This part holds an upright thruster on the deck of an underwater vehicle. The thruster's jet runs down past it, so it should block as little as it can.

Datum: thruster axis and deck top; x aft, y to starboard, mm.

- Thruster body: anodised aluminium, 50 across, from 2 below the deck top to 65 above it. Its three screws lie below its surface, 3 above the deck.
- The deck is open below the jet from x −12 to 17, y ±42. It has M4 threads at (10, 49) and (10, −49).
- Foam stands ahead of x −6 from 10 above the deck, outside a radius of 49.
- Loads: 30 N of thrust up or down, 0.28 N m of torque, and 60 N from knocks.
- The body must not be scratched, and must come out without leaving the collar bent.
- Sea water; 150 a year.

A slit ring clamps the smooth body without marking or drilling it. Acetal suits: it doesn't corrode, needs no coating and won't cut the anodising. At 150 a year it is milled from plate, all in one outline 16 mm high.

The ring is 60 outside, a 5 mm wall. Two arms only 9 wide run out to the deck's threads, so most of the jet passes between them. Each carries 30 N in a knock, 20 mm out from the ring: 30 × 20 / (9 × 16² / 6) = 1.6 MPa. The height gives the stiffness and costs the jet nothing. Fillets of 4.5 ease the arms into the ring.

The slit is 1.5 wide and faces forward, between jaws that end within radius 44, inside the foam's limit. One M4 screw crosses them, with clearance in one jaw and thread in the other. A pull of only 100 N grips with about 2π × 100 × 0.2 = 126 N, twice the worst load.

The model, in OpenSCAD:

```openscad
// Thruster collar. Holds the vertical thruster on two narrow arms, which let its jet pass.

$fn = 96;
eps = 0.01;

CAN_R = 25;
CLAMP_W = 16;
CLAMP_SLIT = 1.5;
COLLAR_R = 30;
COLLAR_EARS = [[10, 49], [10, -49]];
COLLAR_EAR_R = 4.5;
COLLAR_PINCH = -38;
COLLAR_JAW = 8;
COLLAR_FILLET = 4.5;
CLEAR_4 = 4.5;

// A hole down from the origin, open at the top.
module drilled(d, depth) {
    translate([0, 0, -depth])
        cylinder(d = d, h = depth + eps);
}

module plan() {
    // Fillets the inner corners where the arms and the jaws meet the ring.
    offset(r = -COLLAR_FILLET) offset(delta = COLLAR_FILLET) {
        circle(COLLAR_R);
        for (ear = COLLAR_EARS)
            hull() {
                circle(COLLAR_EAR_R);
                translate(ear) circle(COLLAR_EAR_R);
            }
        translate([COLLAR_PINCH - 5, -COLLAR_JAW])
            square([-COLLAR_PINCH + 5, 2 * COLLAR_JAW]);
    }
}

module collar() {
    difference() {
        linear_extrude(CLAMP_W) plan();

        translate([0, 0, -eps])
            cylinder(r = CAN_R, h = CLAMP_W + 2 * eps);

        for (ear = COLLAR_EARS)
            translate([ear[0], ear[1], -eps])
                cylinder(d = CLEAR_4, h = CLAMP_W + 2 * eps);

        // Pinch screw: clearance in the near jaw, thread in the far one.
        translate([COLLAR_PINCH, -COLLAR_JAW, CLAMP_W / 2])
            rotate([90, 0, 0]) {
                drilled(4, 2 * COLLAR_JAW + eps);
                drilled(CLEAR_4, COLLAR_JAW);
            }

        translate([-2 * COLLAR_R, -CLAMP_SLIT / 2, -eps])
            cube([2 * COLLAR_R, CLAMP_SLIT, CLAMP_W + 2 * eps]);
    }
}

collar();
```
